We need 20,000 a year of the upper housing for a model-aircraft servo, which closes the gearbox and hangs the servo in its tray by four 4.3 mm grommet slots on 48.5 x 10 mm centres. From the servo's base, with x from its middle toward the cable, it meets a 40.5 x 21 middle case at 11.0, round a 38.3 x 18.8 spigot up to 12.8, and 2 mm thread-forming screws come up at x ±17.9, y ±8.15 with tips at 21.4. A shaft leaves upward at x 11.2 through a 6 x 13 x 3.5 bearing at 22.5 to 26, under 325 N sideways, and 3.54 x 2 bushes sit from 22.45 at x 0.7 (with a 2 mm pin through it up to 25.55) and -8.3, above wheels of radius 7.75 (x 11.2, up to 20.1) and 7.04 (x 0.7, up to 22.15); a 3.6 wide lug on the former, up to 22.3, must stop at ±100° from the cable end, and the rod pulls 157 N at 29.8.

The upper ends of all three gear axes hang from this roof, so their seats belong in one moulding. PA6-GF30 with 1.1 walls keeps it light. The mould parts in the middle of the tabs, and the shell drafts away from there both ways.

The bearing's seat is 12.96, a 0.04 press. Its housing and the bush bosses are tied to each other and to the walls by ribs, because 325 N would otherwise bend the thin roof. Two blocks hang down to 20.3 and overlap the lug by 2.0; struts carry them to the side walls.

A rod pulling across the case puts 157 x 12.1 / 10 / 2 = 95 N on a slot. With a 4 mm arm, a 2.2 thick tab sees about 50 MPa at its root, which gets 1 mm fillets. The screw holes narrow to 1.7 from 16 up, which gives each screw 5.4 mm of grip.

CAD program (FreeCAD, mm):

```python
"""Top case."""

import math

import FreeCAD as App
import Part
from FreeCAD import Vector

LENGTH, WIDTH, HEIGHT = 40.5, 21, 26.9
UPPER_SEAM = 11
SHOULDER = 24.4
CORNER, EDGE, SEAM_BREAK = 1, 0.3, 0.15
DECK_INSET, DECK_NOSE, DECK_STEP, DECK_FACET = 0.45, -17.95, 0.5, 4.6
TAB_SPAN, TAB_UNDER, TAB_THICK, TAB_ROOT = 54.5, 16.6, 2.2, 1
TAB_WIDTH, TAB_CORNER = 19.6, 1.5
MOUNT_X, MOUNT_Y, MOUNT_D, MOUNT_MOUTH = 48.5, 10, 4.3, 2.6  # standard servo tray and grommets
SCREW_INSET = 2.35
SCREW_X, SCREW_Y = LENGTH / 2 - SCREW_INSET, WIDTH / 2 - SCREW_INSET
TOP_PARTING = TAB_UNDER + TAB_THICK / 2
WALL = 1.1
RIB = 0.9
DRAFT = 0.5
LEAD_IN = 0.3
INNER_R = 0.5
SLIP = 0.05
ROOM_X, ROOM_Y = LENGTH - 2 * WALL, WIDTH - 2 * WALL
CEILING = HEIGHT - WALL
POST_R, SCREW_CLEAR, SCREW_PILOT, PILOT_FROM = 2.1, 2.2, 1.7, 16
STRUT = 1.5
STOP_FOOT, STOP_L, STOP_REACH, ROOF_RIB_Y, HOUSING_TIE = 20.3, 4, (5, 8), 6.5, 8
RUN_GAP = 0.3  # beside turning teeth


class Gear:
    """An involute spur gear; shift is in modules."""

    def __init__(self, module, teeth, shift):
        self.module, self.teeth, self.shift = module, teeth, shift

    def radius(self, addendum):
        return self.module * (self.teeth / 2 + self.shift + addendum)

    @property
    def tip(self):
        return self.radius(1)


MOTOR_PINION, FIRST_WHEEL = Gear(0.3, 10, 0.4), Gear(0.3, 50, -0.4)
THIRD_WHEEL = Gear(0.4, 34, -0.4)
THIRD_PINION, OUTPUT_WHEEL = Gear(0.5, 12, 0.5), Gear(0.5, 30, -0.5)
OUTPUT_X = 11.2
CENTRE_X = OUTPUT_X - OUTPUT_WHEEL.radius(0) - THIRD_PINION.radius(0)
MOTOR_X = CENTRE_X - FIRST_WHEEL.radius(0) - MOTOR_PINION.radius(0)
THIRD_PINION_Z = 16.7
THIRD_PINION_L = 5.6
GEAR_FLOAT = 0.15
BUSH_D = 3.5
BUSH_L = 2
BUSH_PROUD = 0.2
PIN_RELIEF_D = 2.4
ROOF_BUSH_Z = THIRD_PINION_Z + THIRD_PINION_L + GEAR_FLOAT
ROOF_BOSS_FOOT = ROOF_BUSH_Z + BUSH_PROUD
END_PLAY = 0.1
TRAVEL, OVERTRAVEL = 90, 10  # the controller's range ends short of the stops, which guard the potentiometer when the horn is turned by hand
STOP_W = 3.6  # the lug is three of the wheel's teeth carried on upward, with flat outer sides
UPPER_BEARING, UPPER_BEARING_Z = (6, 13, 3.5), 22.5  # 618/6, static rating 442 N
BEARING_RING = 0.8
BEARING_PRESS = 0.04
UPPER_SEAT_D = UPPER_BEARING[1] - BEARING_PRESS
LUG_TOP = UPPER_BEARING_Z - 2 * END_PLAY


def lean(height, angle=DRAFT):
    """How far a drafted wall moves over this height."""
    return height * math.tan(math.radians(angle))


def edges_at(shape, z):
    """The edges whose centres lie at this height."""
    return [e for e in shape.Edges if abs(e.CenterOfMass.z - z) < 0.01]


def rounded(corners):
    """A closed wire with right-angled corners, each given as a point and its radius."""
    arcs = []
    for i, (point, r) in enumerate(corners):
        back = (corners[i - 1][0] - point).normalize()
        ahead = (corners[(i + 1) % len(corners)][0] - point).normalize()
        middle = point + (back + ahead) * (r * (1 - math.sqrt(0.5)))
        arcs.append((point + back * r, middle, point + ahead * r))
    edges = []
    for i, arc in enumerate(arcs):
        edges.append(Part.LineSegment(arcs[i - 1][2], arc[0]).toShape())
        edges.append(Part.Arc(*arc).toShape())
    return Part.Wire(edges)


def case_plan(inset, corner, z):
    x, y = LENGTH / 2 - inset, WIDTH / 2 - inset
    return rounded([(Vector(x, -y, z), corner), (Vector(x, y, z), corner),
                    (Vector(-x, y, z), corner), (Vector(-x, -y, z), corner)])


def case_block(inset, corner, start, end, angle=DRAFT):
    """The case's plan extruded from one height to another, narrowing on the way."""
    taper = lean(abs(end - start), angle)
    return Part.makeLoft([case_plan(inset, corner, start), case_plan(inset + taper, corner - taper, end)], True, True)


def roof_rib(x1, y1, x2, y2, end):
    """A drafted rectangular block that hangs from the ceiling."""
    wires = []
    for inset, z in ((0, CEILING), (lean(CEILING - end), end)):
        a, b, c, d = x1 + inset, y1 + inset, x2 - inset, y2 - inset
        wires.append(Part.makePolygon([Vector(a, b, z), Vector(c, b, z), Vector(c, d, z), Vector(a, d, z), Vector(a, b, z)]))
    return Part.makeLoft(wires, True, True)


def boss(d, root, end, x, y=0):
    """A drafted round boss, d across at its free end."""
    height = abs(end - root)
    return Part.makeCone(d / 2 + lean(height), d / 2, height, Vector(x, y, root), Vector(0, 0, 1 if end > root else -1))


def seat(d, mouth, bottom, x, y=0, lead=LEAD_IN, narrowing=0):
    """A bore with a lead-in at its mouth."""
    entry = Part.makeCone(d / 2 + lead, d / 2, lead, Vector(x, y, mouth))
    base, depth = Vector(x, y, mouth + lead), bottom - mouth - lead
    if narrowing:
        bore = Part.makeCone(d / 2, d / 2 - narrowing, depth, base)
    else:
        bore = Part.makeCylinder(d / 2, depth, base)
    return entry.fuse(bore)


def between_posts(length, width, post_r, start, end):
    """A drafted block that narrows from start to end and spares the four screw posts."""
    wires = []
    for inset, z in ((0, start), (lean(end - start), end)):
        x, y = length / 2 - inset, width / 2 - inset
        post, inner = post_r + inset, INNER_R - inset
        quarter = [(x, SCREW_Y - post, inner), (SCREW_X - post, SCREW_Y - post, post), (SCREW_X - post, y, inner)]
        corners = []
        for sx, sy in ((1, 1), (-1, 1), (-1, -1), (1, -1)):
            for px, py, r in quarter if sx == sy else reversed(quarter):
                corners.append((Vector(sx * px, sy * py, z), r))
        wires.append(rounded(corners))
    return Part.makeLoft(wires, True, True)


def deck(inset, foot, top):
    """The raised deck with its sloped, faceted nose; with an inset, the room inside it."""
    knee = SHOULDER + DECK_STEP - inset / 2
    nose, flat = DECK_NOSE + inset, WIDTH / 2 - DECK_INSET - DECK_FACET - inset / 2
    outline = [(nose, flat), (nose, -flat), (nose + WIDTH, -flat - WIDTH), (LENGTH, 0), (nose + WIDTH, flat + WIDTH), (nose, flat)]
    plan = Part.Face(Part.makePolygon([Vector(x, y, knee) for x, y in outline]))
    rise = 2 * (top - knee)
    block = plan.extrude(Vector(rise, 0, rise)).fuse(plan.extrude(Vector(0, 0, 2 * (foot - knee))))
    sides = case_block(DECK_INSET + inset, CORNER - DECK_INSET / 2, foot, top, 2 * DRAFT)
    return block.common(sides).removeSplitter()


def tab():
    """The mounting tab at the lead's end, with filleted roots and two open grommet slots."""
    wall, top = LENGTH / 2 - 2 * SLIP, TAB_UNDER + TAB_THICK
    side = [(wall - WALL, TAB_UNDER - 2 * TAB_ROOT), (wall, TAB_UNDER - 2 * TAB_ROOT), (wall, TAB_UNDER),
            (TAB_SPAN / 2, TAB_UNDER), (TAB_SPAN / 2, top), (wall, top), (wall, top + 2 * TAB_ROOT),
            (wall - WALL, top + 2 * TAB_ROOT), (wall - WALL, TAB_UNDER - 2 * TAB_ROOT)]
    profile = Part.Face(Part.makePolygon([Vector(x, -TAB_WIDTH / 2, z) for x, z in side]))
    piece = profile.extrude(Vector(0, TAB_WIDTH, 0))
    roots = [e for e in piece.Edges if abs(e.CenterOfMass.x - wall) < 0.01 and abs(e.CenterOfMass.y) < 0.01
             and abs(e.CenterOfMass.z - TOP_PARTING) < TAB_THICK]
    piece = piece.makeFillet(TAB_ROOT, roots)
    ends = [e for e in piece.Edges if abs(e.CenterOfMass.x - TAB_SPAN / 2) < 0.01 and abs(e.CenterOfMass.y) > 1]
    piece = piece.makeFillet(TAB_CORNER, ends)
    for y in (MOUNT_Y / 2, -MOUNT_Y / 2):
        hole = Part.makeCylinder(MOUNT_D / 2, TAB_THICK, Vector(MOUNT_X / 2, y, TAB_UNDER))
        mouth = Part.makeBox(MOUNT_D, MOUNT_MOUTH, TAB_THICK, Vector(MOUNT_X / 2, y - MOUNT_MOUTH / 2, TAB_UNDER))
        piece = piece.cut(hole.fuse(mouth))
    return piece


bore, outside, width = UPPER_BEARING
bearing_top = UPPER_BEARING_Z + width

# Shell, drafted both ways from the tabs
case = case_block(0, CORNER, TOP_PARTING, SHOULDER).fuse(case_block(0, CORNER, TOP_PARTING, UPPER_SEAM)).removeSplitter()
case = case.makeChamfer(SEAM_BREAK, edges_at(case, UPPER_SEAM))
case = case.makeFillet(EDGE / 2, edges_at(case, SHOULDER))
case = case.fuse(deck(0, SHOULDER, HEIGHT)).removeSplitter()
case = case.makeFillet(EDGE, edges_at(case, HEIGHT))
lead_tab = tab()
case = case.multiFuse([lead_tab, lead_tab.rotated(Vector(0, 0, 0), Vector(0, 0, 1), 180)]).removeSplitter()

# Gear room, whose corners are the screw posts
room = deck(WALL, SHOULDER - WALL, CEILING)
room = room.makeFillet(EDGE, edges_at(room, CEILING))
room = room.fuse(Part.makeBox(LENGTH, WIDTH, SHOULDER - WALL - UPPER_SEAM, Vector(-LENGTH / 2, -WIDTH / 2, UPPER_SEAM)))
room = room.common(between_posts(ROOM_X + 2 * SLIP, ROOM_Y + 2 * SLIP, POST_R, UPPER_SEAM, HEIGHT))
case = case.cut(room)
case = case.cut(boss(2 * (OUTPUT_WHEEL.tip + RUN_GAP), UPPER_SEAM, ROOF_BOSS_FOOT, OUTPUT_X)).removeSplitter()

# Bearing housing, pin bosses and their ribs
roof = [boss(outside + 2 * WALL, CEILING, ROOF_BOSS_FOOT, OUTPUT_X)]
for x in (CENTRE_X, MOTOR_X):
    roof.append(boss(BUSH_D + 2 * WALL, CEILING, ROOF_BOSS_FOOT, x))
    roof.append(roof_rib(x - RIB / 2, -ROOM_Y / 2, x + RIB / 2, ROOM_Y / 2, ROOF_BOSS_FOOT))
roof.append(roof_rib(MOTOR_X, -RIB / 2, CENTRE_X, RIB / 2, ROOF_BOSS_FOOT))
roof.append(roof_rib(CENTRE_X, -BUSH_D / 2, OUTPUT_X, BUSH_D / 2, ROOF_BOSS_FOOT))
for y in (-ROOF_RIB_Y, ROOF_RIB_Y):
    roof.append(roof_rib(CENTRE_X, y - STRUT / 2, OUTPUT_X, y + STRUT / 2, ROOF_BOSS_FOOT))
roof.append(roof_rib(OUTPUT_X, -HOUSING_TIE / 2, ROOM_X / 2 + LEAD_IN, HOUSING_TIE / 2, ROOF_BOSS_FOOT))
case = case.multiFuse(roof).removeSplitter()

# Seats for the bearing and the bushes, and the shaft's hole
case = case.cut(seat(UPPER_SEAT_D, ROOF_BOSS_FOOT, bearing_top, OUTPUT_X))
case = case.cut(boss(outside - 2 * BEARING_RING, bearing_top, bearing_top + 2 * SLIP, OUTPUT_X))
case = case.cut(boss(bore + LEAD_IN, bearing_top, HEIGHT, OUTPUT_X))
for x in (CENTRE_X, MOTOR_X):
    case = case.cut(seat(BUSH_D, ROOF_BOSS_FOOT, ROOF_BUSH_Z + BUSH_L, x))
    case = case.cut(boss(PIN_RELIEF_D, ROOF_BOSS_FOOT, CEILING, x))

# Blocks that the output's lug meets beyond each end of the travel, strutted to the side walls
x, y = STOP_REACH[0], STOP_W / 2 - lean(CEILING - LUG_TOP)
stop = roof_rib(x, y, STOP_REACH[1], y + STOP_L, STOP_FOOT).fuse(roof_rib(x, y, x + WIDTH / 2, y + STRUT, STOP_FOOT))
stop = stop.removeSplitter().rotated(Vector(0, 0, 0), Vector(0, 0, 1), TRAVEL + OVERTRAVEL).translated(Vector(OUTPUT_X, 0, 0))
stop = stop.common(Part.makeBox(LENGTH, ROOM_Y + WALL, CEILING - STOP_FOOT, Vector(-LENGTH / 2, -(ROOM_Y + WALL) / 2, STOP_FOOT)))
for x, r in ((OUTPUT_X, outside / 2), (CENTRE_X, THIRD_WHEEL.tip + RUN_GAP)):
    stop = stop.cut(boss(2 * r, STOP_FOOT, CEILING, x))
case = case.multiFuse([stop, stop.mirror(Vector(0, 0, 0), Vector(0, 1, 0))]).removeSplitter()

# Stepped pilot holes for the case screws
for x, top in ((-SCREW_X, SHOULDER), (SCREW_X, HEIGHT)):
    end = top - 1.5 * WALL
    for y in (SCREW_Y, -SCREW_Y):
        case = case.cut(boss(SCREW_CLEAR, UPPER_SEAM, PILOT_FROM, x, y))
        case = case.cut(seat(SCREW_PILOT, PILOT_FROM, end, x, y, (SCREW_CLEAR - SCREW_PILOT) / 2, lean(end - PILOT_FROM)))

result = case.removeSplitter()
Part.show(result)
```
